- Leads a motor's wires from the winding's circuit board past the brake to a plug-in socket. Two per motor, 10,000 a year; one takes three wires, the other two.
- Datum: the board's upper face, z up; x outward from a line 25.5 from the motor's axis.
- Board: 1.6 thick, two 1.8 holes at y ±12. Wires of up to 1.4 leave it at x 3, y -4, 0 and 4 (the pair at ±4).
- Potting resin rises to z 1.1; brake parts begin at z 1.7.
- From z 10.7 to 25.1 it passes a window, x ±2.2, y ±8.8, with corners rounded to 2.1. The rear of the motor is slid over it blind.
- Socket: 3.6 x 12.2 x 5.5, underside at z 25.6, withstanding plugging by hand.
- 400 V, about 120 C.

The guide must stand upright by itself while the motor's rear slides over it, so it is a stiff post, moulded in glass-filled PBT that bears the heat and the voltage.

- The foot is 28 x 4 and 1.1 high. Two 1.6 mm pegs place it on the board, the resin anchors it, and it stays below the brake.
- The post is 4 x 14.6, which leaves 0.2 mm at its faces, 1.5 at its ends and 0.1 at its corners in the window. Its 0.5 degrees of draft release it from the mould and add room towards the top.
- Three outward grooves, 2.4 wide and 2.5 deep, take the wires whole, and the wires are bonded in, so the window's edge can't scrape them. The same piece serves the pair in its outer grooves.
- Two cheeks run on for 5.5 mm beside the socket and hold it against sideways pull; glue holds it down when the plug is pulled. Their tips are chamfered to find the window, but end level with the socket's square top, which is 3.6 wide: by themselves they would let the rear catch on that if it came more than 0.4 mm off in x. So before the rear is slid on, each socket is given a dummy plug without a latch, whose head tapers from 3.8 wide at the socket to 2 at its tip, 5 mm higher. It covers the socket's edges, leads the window on from up to 1.2 mm off, and is pulled out afterwards.

The part in build123d (millimetres):

```python
"""Lead guide. A grooved post on a pegged foot; two cheeks at its top hold a socket. It stands on the winding's circuit board, with its grooves toward +x."""

from build123d import *

STACK_Z, LAMINATION_T, LAMINATIONS = 29.5, 0.5, 64
STACK_L = LAMINATIONS * LAMINATION_T
STACK_END_Z = STACK_Z + STACK_L
INSULATOR_H = 6.8
BOARD_T = 1.6
RING_Z = STACK_END_Z + INSULATOR_H
LEAD_X = 28.5
LEAD_PITCH = 4
POTTING_Z = (22.5, 71)
GUIDE = (4, 14.6)
GUIDE_GROOVE = (2.5, 2.4)
GUIDE_CHEEK = 1.4
GUIDE_DRAFT = 0.5
GUIDE_PEG = 1.6
GUIDE_PEG_Y = 12
LEAD_SOCKET_Z = 95.5
LEAD_SOCKET_H = 5.5
PHASE_HOLES = [(LEAD_X, way * LEAD_PITCH) for way in (-1, 0, 1)]

foot, top = POTTING_Z[1] - RING_Z - BOARD_T, LEAD_SOCKET_Z - POTTING_Z[1]
with BuildPart() as guide:
    with BuildSketch():
        SlotCenterToCenter(2 * GUIDE_PEG_Y, GUIDE[0], rotation=90)
    extrude(amount=foot)
    with BuildSketch(Plane.XY.offset(foot)):
        Rectangle(*GUIDE)
        with Locations(*[(GUIDE[0] / 2, y) for _, y in PHASE_HOLES]):
            Rectangle(*GUIDE_GROOVE, align=(Align.MAX, Align.CENTER), mode=Mode.SUBTRACT)
    extrude(amount=top, taper=GUIDE_DRAFT)
    with BuildSketch(Plane.XY.offset(foot)):
        with GridLocations(0, GUIDE[1] - GUIDE_CHEEK, 1, 2):
            Rectangle(GUIDE[0], GUIDE_CHEEK)
    extrude(amount=top + LEAD_SOCKET_H, taper=GUIDE_DRAFT)
    # a dummy plug in the socket leads the motor's rear over these tips and the socket's square top
    chamfer(guide.edges().group_by(Axis.Z)[-1].filter_by(Axis.Y), 0.8)
    with GridLocations(0, 2 * GUIDE_PEG_Y, 1, 2):
        Cylinder(GUIDE_PEG / 2, BOARD_T, align=(Align.CENTER, Align.CENTER, Align.MAX))

result = guide.part
```
